- Carries the two bearings of a small pinion shaft in a robot's wrist, and lets the fitter close the play between pinion and ring gear.
- Datum: z along the shaft, toward the pinion.
- It slides into a 34 mm H7 bore in an aluminium body and occupies z 18 to 50. A shim, 22 × 32 mm, lies at z 50.
- The bore's axis is 0.5 mm from the pinion's nominal axis, square to the line between the two gears' centres.
- Bearings: 12 × 28 × 8 mm angular contact, back to back, one flush with each end. Each carries up to 1.3 kN.
- Two M5 set screws in the body press on it at z 34, 5 mm to either side of its middle, from the side to which its centre is offset.
- Greased, enclosed.
- 400 a year.

The 0.5 mm offset is the adjuster: with the bearing seats bored that far off the outside's centre, turning the sleeve moves the pinion toward the ring gear or away from it. A turn of 10° shifts it by 0.5 × sin 10° = 0.09 mm.

The wall is only 2.5 to 3.5 mm round the bearings, which carry 1.3 kN, so I turn it from C45 bar. The outside is 33.98 mm, so it slides and turns in its bore. The seats are 27.99 mm, 0.01 mm tight, and 8 mm deep. Between them a 24 mm bore leaves shoulders for the bearings.

A flat, 2 mm deep and 10 mm long, lies at z 29 to 39. The two set screws bear on it to either side of the middle: backing one off and driving the other turns the sleeve, and tightening both locks it. The flat stays between the seats, so the screws don't press the bearings out of round.

The model, in FreeCAD:

```python
"""Pinion cartridge."""

import FreeCAD as App
import Part
from FreeCAD import Vector

FIT = 0.04                              # half of it comes off the outside, which slides and turns in its bore
SNUG = 0.01                             # by which a bearing's ring is tight on its shaft or in its seat

CARTRIDGE, CARTRIDGE_REAR, CARTRIDGE_FRONT, ECCENTRIC, CARTRIDGE_FLAT = 34, 18, 50, 0.5, 15       # its ends are counted forward from the wrist centre
GEAR_BEARING = (12, 28, 8)
BEARING_SHOULDER = 24

length = CARTRIDGE_FRONT - CARTRIDGE_REAR
seat_radius = (GEAR_BEARING[1] - SNUG) / 2
seat_depth = GEAR_BEARING[2]

# the turned outside, with its edges broken
piece = Part.makeCylinder((CARTRIDGE - FIT / 2) / 2, length, Vector(0, 0, CARTRIDGE_REAR))
piece = piece.makeChamfer(0.4, [e for e in piece.Edges if isinstance(e.Curve, Part.Circle)])

# the bore between the bearings
piece = piece.cut(Part.makeCylinder(BEARING_SHOULDER / 2, length + 2, Vector(0, 0, CARTRIDGE_REAR - 1)))

# seat of a bearing, at each end
for start in (CARTRIDGE_REAR - 0.5, CARTRIDGE_FRONT - seat_depth):
    piece = piece.cut(Part.makeCylinder(seat_radius, seat_depth + 0.5, Vector(0, -ECCENTRIC, start)))

# lead-ins of the seats
mouths = [e for e in piece.Edges
          if isinstance(e.Curve, Part.Circle)
          and abs(e.Curve.Radius - seat_radius) < 1e-4
          and min(abs(e.Curve.Center.z - end) for end in (CARTRIDGE_REAR, CARTRIDGE_FRONT)) < 1e-4]
piece = piece.makeChamfer(0.3, mouths)

# flat
piece = piece.cut(Part.makeBox(26, CARTRIDGE / 2 + 0.5 - CARTRIDGE_FLAT, length - 22,
                               Vector(-13, CARTRIDGE_FLAT, CARTRIDGE_REAR + 11)))

result = piece
Part.show(result)
```
